This deck of an 8-inch camera quadcopter joins four arms below it to all the equipment above. Measured from its centre, x across and y aft, it meets M3 arm screws passing through at (±38.6, ±34.0), M3 arm screws that come up from below and end here at (±8.2, ±9.6), board screws M3 at (±15.25, ±15.25), 5 mm standoffs on M3 at (±12.5, −86.5), (±14.5, ±37) and (±11.5, 86.5), and a video transmitter on M2 at (±10, 54.5) and (±10, 74.5). Two upright camera plates, 2.5 thick, stand on it with tabs 5.5 long centred at (±10.75, −77), and a 1.1 mm coax goes down at (−8, 37). Each arm is 19 wide at its outer screw and lifts with 30 N, 129 mm beyond it. Carbon sheet can't be had; 500 are needed a year.

The arms set the middle of this plate and the equipment sets its length. A thrust of 30 N at 129 mm, held by screws 39 mm apart, presses the plate up at the outer screw with 30 + 30 × 129/39 = 129 N. A lobe therefore surrounds each outer screw with at least 9 mm from hole centre to edge, which covers nearly all of the arm's 19 mm boss.

It is phenolic laminate, 2.5 thick, routed in one set-up. Nose and tail narrow to 33 mm, and the whole is 182 long. The arm screws that end here need a thread, so their holes are 4.2 for pressed-in broaching nuts; the other M3 holes are 3.2. The camera slots are 5.55 long, only 0.05 over the tabs, and their corners are drilled out so that square tabs seat. Across the tabs' thickness that is too tight: the camera plates are of the same laminate, and sheet sold as 2.5 can run about 0.2 over, so a 2.7 tab won't enter a 2.55 slot. The 19 mm camera sits between the two plates, so thicker sheet grows outward, to 19 + 2 × 2.7 = 24.4 over both tabs. The slots are therefore 3.1 wide, which puts their outer edges 21.5 + 3.1 = 24.6 apart; at 2.8 wide these would be only 24.3 apart. Tabs of true 2.5 sheet have 0.3 to spare on each side, which does no harm, as the camera spaces the plates and the decks clamp them. The top plate's designer is asked for the same slots, 3.1 x 5.55 about the same centres. A 10 x 10 and a 12 x 22 window take out material between the screws. Two 4 x 13 slots lie in the nose bay.

CAD program (build123d, mm):

```python
"""Main plate."""

import math
from build123d import *

MOTOR_X, MOTOR_Y = 139, 115
LOWER_T = 2.5
STACK = 30.5  # standard flight stack pattern, M3
M3_CLEAR, M2_CLEAR = 3.2, 2.2
BROACH_HOLE = 4.2
CORNER_R = 2
NOSE_POST, WAIST_POST, TAIL_POST = (12.5, -86.5), (14.5, 37), (11.5, 86.5)
ARM_ANGLE = math.degrees(math.atan2(MOTOR_Y - STACK / 2, MOTOR_X - STACK / 2))
STACK_BOLT = -math.hypot(MOTOR_X - STACK / 2, MOTOR_Y - STACK / 2)
OUTER_BOLT = -129
INNER_BOLT = -168
NOSE_EAR = [(9, -91), (16.5, -91)]
LOBE = [(25, 16), (47, 28), (49.5, 35), (42, 44.5), (34.5, 43.5)]  # round the outer arm bolt
MAIN_NOSE = [(6, -87.5), *NOSE_EAR, (16.5, -47), (23, -41)]
MAIN_TAIL = [(23, 41), (16.5, 47), (16.5, 91), (8, 91), (5, 87)]
FLOOR_SLOT = -56
STRAP_X = 6.5
STRAP_L = 13
STRAP_W = 4
STRAP_R = 1.2
MAIN_WINDOWS = [(0, 10, 10), (64.5, 12, 22)]  # y, width, length
CAMERA_Y = -79
CAMERA_W = 19
CHEEK_T = 2.5
TAB_AT = 2
TAB_L = 5.5
TAB_PLAY = 0.05  # in the tabs' length
TAB_SLOT_W = 3.1  # takes tabs of sheet up to 2.7 thick, which grow outward from the camera
DOG_BONE_D, DOG_BONE_IN, SLOT_R = 1.2, 0.25, 1
ROTORS = [("front right", -1, -1, 1, -3), ("rear right", -1, 1, -1, -7), ("rear left", 1, 1, 1, 54), ("front left", 1, -1, -1, 28)]
VTX_Y = 64.5
VTX_HOLES = 20
COAX_HOLE = (-8, 37)
COAX_HOLE_D = 3.2
QUADRANTS = [(sx, sy) for _, sx, sy, _, _ in ROTORS]
POSTS = [(side * x, y) for x, y in (NOSE_POST, (WAIST_POST[0], -WAIST_POST[1]), WAIST_POST, TAIL_POST) for side in (-1, 1)]
CHEEK_X = (CAMERA_W + CHEEK_T) / 2
VTX_SCREWS = [(sx * VTX_HOLES / 2, VTX_Y + sy * VTX_HOLES / 2) for sx, sy in QUADRANTS]


def on_arm(along, across=0):
    """x and y of a place on the rear left arm."""
    c, s = math.cos(math.radians(ARM_ANGLE)), math.sin(math.radians(ARM_ANGLE))
    return MOTOR_X + along * c - across * s, MOTOR_Y + along * s + across * c


def fourfold(point):
    return [(sx * point[0], sy * point[1]) for sx, sy in QUADRANTS]


def rounded_outline(points, radii):
    """A face within the points, each corner rounded."""
    corners, arcs = [Vector(p) for p in points], []
    for k, (corner, radius) in enumerate(zip(corners, radii)):
        before, after = ((corners[(k + step) % len(corners)] - corner).normalized() for step in (-1, 1))
        half = math.radians(before.get_angle(after)) / 2
        crown = corner + (before + after).normalized() * radius * (1 / math.sin(half) - 1)
        arcs.append((corner + before * radius / math.tan(half), crown, corner + after * radius / math.tan(half)))
    face = Face(Wire([edge for last, arc in zip(arcs[-1:] + arcs, arcs) for edge in (Edge.make_line(last[2], arc[0]), Edge.make_three_point_arc(*arc))]))
    return face if face.normal_at().Z > 0 else -face


def symmetric(half):
    """A plate's face from the left half of its outline."""
    points = half + [(-x, y) for x, y in reversed(half)]
    return rounded_outline(points, [CORNER_R] * len(points))


def tab_slot():
    return RectangleRounded(TAB_SLOT_W, TAB_L + TAB_PLAY, SLOT_R, mode=Mode.PRIVATE)


def tab_slots():
    """For the camera plates' square tabs; the corners are drilled out."""
    slot = tab_slot()
    with BuildSketch() as slots:
        with Locations((-CHEEK_X, CAMERA_Y + TAB_AT), (CHEEK_X, CAMERA_Y + TAB_AT)):
            add(slot)
            with GridLocations(TAB_SLOT_W - 2 * DOG_BONE_IN, TAB_L + TAB_PLAY - 2 * DOG_BONE_IN, 2, 2):
                Circle(DOG_BONE_D / 2)
    return slots.sketch


slots = tab_slots()
with BuildPart() as plate:
    with BuildSketch():
        add(symmetric(MAIN_NOSE + [(x, -y) for x, y in reversed(LOBE)] + LOBE + MAIN_TAIL))
        with Locations(*POSTS, *fourfold(on_arm(OUTER_BOLT)), *fourfold(on_arm(STACK_BOLT))):
            Circle(M3_CLEAR / 2, mode=Mode.SUBTRACT)
        with Locations(*fourfold(on_arm(INNER_BOLT))):
            Circle(BROACH_HOLE / 2, mode=Mode.SUBTRACT)
        with Locations(*VTX_SCREWS):
            Circle(M2_CLEAR / 2, mode=Mode.SUBTRACT)
        with Locations(COAX_HOLE):
            Circle(COAX_HOLE_D / 2, mode=Mode.SUBTRACT)
        with Locations((-STRAP_X, FLOOR_SLOT), (STRAP_X, FLOOR_SLOT)):
            RectangleRounded(STRAP_W, STRAP_L, STRAP_R, mode=Mode.SUBTRACT)
        add(slots, mode=Mode.SUBTRACT)
        for y, width, length in MAIN_WINDOWS:
            with Locations((0, y)):
                RectangleRounded(width, length, 4, mode=Mode.SUBTRACT)
    extrude(amount=LOWER_T)

result = plate.part
```
